Base plate for a 105 g indoor toy car that children build; 20,000 a year. Datum: centreline at the front axle, x left, y rear. The rear axle is at y 62.5; both axes lie 4.5 mm below your underside.

Wheels: Ø34, |x| 30.5 to 45.5. A Ø25.8 gear on the rear axle fills x 16.7 to 19.7, floating ±0.4. Side plates stand against you at x ±23. Their end forks, 2.1 mm high, lap you by 5.3 mm beyond y ±18, and beyond y 36 and 89; 2 mm screws come through them at y 0, 41.5 and 83.5. Two 2 mm motor plates stand at x 10 and -19.7, with feet 3 mm wide at y 62.5 ± 8.5 and a 2 mm screw from below. The left one arrives sideways, motor attached. A third, at x -17.2, has feet at ±3.8. Cell tray screws: x 0, y -6 and 24.

It hits walls at 2.1 m/s, and should do so before the wheels. Stay within 180 × 105 mm.

The forks fix the thickness, so I take 2 mm plywood and laser-cut it: slots must follow each batch's thickness, and only the file changes.

The edge steps in to x ±23 at each wheel, and the side plates seat there. The feet get slots of 2.1 × 3.1 mm, one sheet each. A 33 mm long bay from x 16 outward lets the gear through. The left motor plate arrives sideways, so its two slots open into that bay, with a lead-in at the mouth.

A 2 mm screw in a 2 mm edge leaves no wood around a hole. Each side screw therefore meets a slit, 1.5 mm wide and 4.5 mm deep, and threads into its cheeks.

The front bumper's point lies at y -49.4, 32 mm ahead of the tyres, and the tail ends at y 107. At a shallow angle the tyres still touch first. A bump brings ½ × 0.105 × 2.1² = 0.23 J, which has to be tested. Windows lighten both bumpers.

CAD program (FreeCAD, mm):

```python
"""Chassis."""

import math

import FreeCAD as App
import Part
from FreeCAD import Vector

PLY = 2  # every plate is 2 mm basswood plywood
SLOT = PLY + 0.1  # each slot takes one sheet; PLY is set to the thickness measured on the batch
END_PLAY = 0.1  # along a tab or a bay
CORNER = 0.5  # corners that hands meet
LEAD_IN = 0.3
WHEELBASE = 62.5
DECK_HALF = 23  # the side plates bear on the deck's edges
SIDE_LAP = 5.3  # each end of a side plate forks over the chassis
SCREW_CLEAR = 2.2
SLIT_W, SLIT_DEPTH = 1.5, 4.5
TAB_W = 3
TAB_OFFSET = 3.8  # the cradle's tabs, with no screw between them
FRONT_BAY = 18  # half the length of a wheel bay
REAR_BAY = 26.5
BUMPER_HALF = 37.5
DECK_FRONT = -FRONT_BAY - SIDE_LAP
DECK_REAR = WHEELBASE + REAR_BAY + SIDE_LAP
TAIL_Y = 107
CHASSIS_EDGE = [
    (0, -50, 3), (21.3, -36, 2), (30.5, -39.6), (BUMPER_HALF, -30.7, 2), (BUMPER_HALF, -FRONT_BAY),  # front bumper
    (DECK_HALF, -FRONT_BAY, 0), (DECK_HALF, FRONT_BAY, 0),
    (27.5, FRONT_BAY), (BUMPER_HALF, 29.8), (BUMPER_HALF, 39, 1.5), (32.5, 39, 2), (29, WHEELBASE - REAR_BAY, 2),  # side step
    (DECK_HALF, WHEELBASE - REAR_BAY, 0), (DECK_HALF, WHEELBASE + REAR_BAY, 0),
    (38.3, WHEELBASE + REAR_BAY, 1), (38.3, 95, 1), (33.8, 100, 2), (31, TAIL_Y, 2), (16, TAIL_Y, 2),  # rear bumper
    (10.5, 99.5, 2),
]
BUMPER_WINDOW = [(0, -40.6, 3), (19.3, -29.3, 2), (25, -32.7), (30.6, DECK_FRONT, 1)]
TAIL_WINDOW = [(21, DECK_REAR), (30.7, DECK_REAR), (30.7, 98), (28.5, 101.6), (21, 101.6)]
GEAR_BAY_X, GEAR_BAY_LENGTH = 16, 33
FRONT_SCREW_Y = (0,)  # behind the wheel, which is pulled off to reach it
CABIN_SCREW_Y = (WHEELBASE - 21, WHEELBASE + 21)
CAN_LENGTH = 20.5
CAP_LENGTH = 4.5
MOTOR_LENGTH = CAN_LENGTH + CAP_LENGTH
MOTOR_X = 8.9  # its front face
LEFT_UPRIGHT_X = MOTOR_X + END_PLAY + PLY / 2
UPRIGHT_PITCH = 29.7
RIGHT_UPRIGHT_X = LEFT_UPRIGHT_X - UPRIGHT_PITCH
UPRIGHTS_X = (LEFT_UPRIGHT_X, RIGHT_UPRIGHT_X)
UPRIGHT_W = 20
FOOT_OFFSET = (UPRIGHT_W - TAB_W) / 2  # the lower tabs stand wider than the upper, so that an upright fits one way up only
CRADLE_X = MOTOR_X - MOTOR_LENGTH - END_PLAY - PLY / 2  # takes the motor's rear boss, which doesn't reach the right upright
HOLDER_Y = 9
HOLDER_HOLES = 30  # two, on the line between the cells


def rounded(corners, radius=CORNER):
    """A polygon with round corners, one sheet thick: (u, v) takes the common radius, (u, v, r) its own."""
    points = [Vector(c[0], c[1], 0) for c in corners]
    bends = []  # start, middle and end of each corner's arc
    for i, (u, v, *own) in enumerate(corners):
        r = own[0] if own else radius
        p = points[i]
        if not r:
            bends.append((p, None, p))
            continue
        back = (points[i - 1] - p).normalize()
        ahead = (points[(i + 1) % len(points)] - p).normalize()
        half_angle = back.getAngle(ahead) / 2
        setback = r / math.tan(half_angle)
        inward = (back + ahead).normalize()
        middle = p + inward * (r / math.sin(half_angle) - r)
        bends.append((p + back * setback, middle, p + ahead * setback))
    edges = []
    for i, (start, middle, end) in enumerate(bends):
        edges.append(Part.LineSegment(bends[i - 1][2], start).toShape())
        if middle is not None:
            edges.append(Part.Arc(start, middle, end).toShape())
    return Part.Face(Part.Wire(edges)).extrude(Vector(0, 0, PLY))


def both_sides(half):
    """The corners of a left half, and back along the right."""
    return half + [(-x, *rest) for x, *rest in reversed(half) if x]


def block(x, y, length, width):
    """A rectangle about (x, y), one sheet thick."""
    return Part.makeBox(length, width, PLY, Vector(x - length / 2, y - width / 2, 0))


def screw_hole(x, y):
    return Part.makeCylinder(SCREW_CLEAR / 2, PLY, Vector(x, y, 0))


def tab_slots(x, y, offset=TAB_OFFSET, screw=True):
    """Two slots along y, with the screw's hole between them."""
    slots = [block(x, y + side * offset, SLOT, TAB_W + END_PLAY) for side in (1, -1)]
    if screw:
        slots.append(screw_hole(x, y))
    return slots


def mouth(x, y, width):
    """The lead-in of an open slot, about the middle of its mouth."""
    r = width / 2 + LEAD_IN
    return rounded([(x + r, y), (x, y + r), (x - r, y), (x, y - r)], 0)


def slit(x, y):
    """The slit across an edge along y; a screw cuts its thread into both cheeks."""
    return block(x, y, 2 * SLIT_DEPTH, SLIT_W)


chassis = rounded(both_sides(CHASSIS_EDGE))
cuts = [rounded(both_sides(BUMPER_WINDOW))]
for side in (1, -1):
    cuts.append(rounded([(side * x, y) for x, y in TAIL_WINDOW]))
bay_end = 2 * DECK_HALF - GEAR_BAY_X
bay_low, bay_high = WHEELBASE - GEAR_BAY_LENGTH / 2, WHEELBASE + GEAR_BAY_LENGTH / 2
cuts.append(rounded([(GEAR_BAY_X, bay_low), (bay_end, bay_low), (bay_end, bay_high), (GEAR_BAY_X, bay_high)]))
for x in UPRIGHTS_X:
    cuts += tab_slots(x, WHEELBASE, FOOT_OFFSET)
cuts += tab_slots(CRADLE_X, WHEELBASE, screw=False)
# The left upright's slots open into the gear's bay: it slides in with the motor
for y in (WHEELBASE - FOOT_OFFSET, WHEELBASE + FOOT_OFFSET):
    cuts.append(block(GEAR_BAY_X, y, 2 * (GEAR_BAY_X - LEFT_UPRIGHT_X), TAB_W + END_PLAY))
    cuts.append(mouth(GEAR_BAY_X, y, TAB_W + END_PLAY))
for y in FRONT_SCREW_Y + CABIN_SCREW_Y:
    cuts += [slit(x, y) for x in (-DECK_HALF, DECK_HALF)]
for y in (HOLDER_Y - HOLDER_HOLES / 2, HOLDER_Y + HOLDER_HOLES / 2):
    cuts.append(screw_hole(0, y))

result = chassis.cut(cuts).removeSplitter()
Part.show(result)
```
